- Undriven wheel in a toy dog's front paw. It rolls forward and must lock when pushed back: that is how the dog walks. The same wheel goes into the left and the right paw.
- Datum: the wheel's axis and middle plane; z toward the dog's left.
- A fixed 2 mm steel pin, 13 mm above the floor, between paw faces at z = 4.2 and z = -4.2.
- The paw's slot for the rolling part is 4 mm wide and 27.2 mm across.
- A sprung nylon pawl lies from z = 2.4 to z = 4.0. Left free, its tip lies at a radius of 4.0 mm; it can lift to 5.2 mm.
- It may roll back by 12 mm at most before it locks.
- Loads: 6 N of weight, 2 N of drag at the rim, and a child's 90 N pull.
- Hard floors, dust, no oil. 200,000 a year.

With no oil, the wheel needs a plastic that slides on steel and on nylon: acetal, moulded in one piece with its ratchet.

The disc is 26 mm across and 3 mm thick. Its edges are rounded by 1.3 mm.

The ratchet stands on the left face, where the pawl is, and has eight teeth 0.8 mm deep. One face of each tooth is radial and locks; the other slopes and lifts the pawl. Eight teeth let the wheel roll back by 45 degrees at most, which is 10.2 mm at the rim. A drag of 2 N at the rim puts about 6 N on a tooth.

On the other face is a plain 4.6 mm boss. Boss and ratchet end at 4.05 mm, so the wheel has 0.15 mm of play on each side and stays clear of the slot. The 2.1 mm bore is 8.1 mm long, and a 90 N pull presses it with under 6 MPa. The mould parts round the middle of the tread and is gated on the ratchet's end, inside the paw.

The part in CadQuery (millimetres):

```python
"""Front wheel."""

import math
import cadquery as cq

PIN = 2.0
CHEEK = (4.2, 6.2)
RATCHET = (4.2, 5)
RATCHET_TEETH = 8


def polar(radius, angle):
    return radius * math.cos(math.radians(angle)), radius * math.sin(math.radians(angle))


d = 26
tread = 3
edge = 1.3

ratchet = (
    cq.Workplane("XY")
    .polyline([
        polar(r, 93 + 360 * k / RATCHET_TEETH + lag)
        for k in range(RATCHET_TEETH)
        for r, lag in ((RATCHET[0], 0), (RATCHET[1], 0), (RATCHET[1], 5))
    ])
    .close()
    .extrude(CHEEK[0] - 0.15)
)
boss = cq.Workplane("XY").circle(4.6 / 2).extrude(0.15 - CHEEK[0])
bore = cq.Workplane("XY", origin=(0, 0, -5)).circle((PIN + 0.1) / 2).extrude(10)

wheel = (
    cq.Workplane("XY")
    .cylinder(tread, d / 2)
    .edges("%CIRCLE")
    .fillet(edge)
    .union(boss)
    .union(ratchet)
    .cut(bore)
)

result = wheel
```
